- Holds two lip seals round an upright pump shaft, so that pool water stays out of the motor below.
- Seals: 8 x 16 x 5 mm each, stacked, pushed in from below.
- Datum: upper face of the motor's mounting plate, on the shaft's axis. The plate is 316 stainless, 1.5 mm thick, with a 16.1 mm hole.
- The motor's 16 mm pilot stands 0.5 mm above that face.
- Four screw heads, 5.6 mm across, sit on a 38 mm circle.
- The shaft is 8 mm and turns at 2,800 rpm; the impeller begins 51.7 mm up.
- Chlorinated water at 3 m depth, about 30 kPa, presses on the seals from above.
- The joint to the plate must be watertight for life.
- Yearly need: 30,000.

The plate is 316, so a cup of the same steel can be laser-welded to it all round, and there is no further seal to age. A mandrel centres it on the plate during welding.

The cup is drawn from 1 mm sheet. A blank of about 40 mm for a 17 mm cup is a draw ratio of 2.4, more than one stroke allows, so it takes three stages with an anneal.

The bore is 16 mm H8, sized in the last stage; that is the bore which grips such seals. Rubber-covered 16 mm seals are made 0.15 to 0.3 mm oversize, so here they are squeezed by 0.12 to 0.3 mm. A bore of 15.8 mm would squeeze them by 0.35 to 0.5 mm, and they could tilt or tear on the way in. Water pushes them down with only about 6 N (30 kPa on 16 mm). The 15 mm depth is worked out from the bends: 3 mm of rounded mouth, which leads the seals in, 10 mm of straight wall for both seals, and 2 mm of radius at the top. A 10 mm hole there clears the shaft by 1 mm all round. The flange is 26 mm across, which leaves 3 mm to the screw heads.

The model, in FreeCAD:

```python
"""Seal cup. Holds the pump's two lip seals. A mandrel centres it on the plate while its flange is laser-welded all round."""

import math
import FreeCAD as App
import Part
from FreeCAD import Vector

SHAFT_D = 8
CUP_BORE, CUP_DEPTH, CUP_THICK, CUP_R, CUP_FLANGE = 16, 15, 1, 2, 26  # the bore is H8, to grip the seals


def cup_face(offset):
    """Half section of the seal cup's inner face, or of a face that is offset from it, from the flange's rim to the shaft hole."""
    bore, top = CUP_BORE / 2 + offset, CUP_DEPTH + offset
    foot, crown = CUP_R + CUP_THICK - offset, CUP_R + offset
    bulge = 1 - math.sqrt(0.5)
    rim = Vector(CUP_FLANGE / 2, 0, offset)
    foot_start = Vector(bore + foot, 0, offset)
    foot_mid = Vector(bore + foot * bulge, 0, offset + foot * bulge)
    foot_end = Vector(bore, 0, offset + foot)
    crown_start = Vector(bore, 0, top - crown)
    crown_mid = Vector(bore - crown * bulge, 0, top - crown * bulge)
    crown_end = Vector(bore - crown, 0, top)
    hole = Vector(SHAFT_D / 2 + 1, 0, top)
    return [
        Part.LineSegment(rim, foot_start).toShape(),
        Part.Arc(foot_start, foot_mid, foot_end).toShape(),
        Part.LineSegment(foot_end, crown_start).toShape(),
        Part.Arc(crown_start, crown_mid, crown_end).toShape(),
        Part.LineSegment(crown_end, hole).toShape(),
    ]


rim = Part.makeLine(Vector(CUP_FLANGE / 2, 0, 0), Vector(CUP_FLANGE / 2, 0, CUP_THICK))
hole = Part.makeLine(Vector(SHAFT_D / 2 + 1, 0, CUP_DEPTH), Vector(SHAFT_D / 2 + 1, 0, CUP_DEPTH + CUP_THICK))
edges = cup_face(CUP_THICK) + [hole] + cup_face(0) + [rim]
profile = Part.Face(Part.Wire(Part.sortEdges(edges)[0]))
cup = profile.revolve(Vector(0, 0, 0), Vector(0, 0, 1), 360)

result = cup
Part.show(result)
```
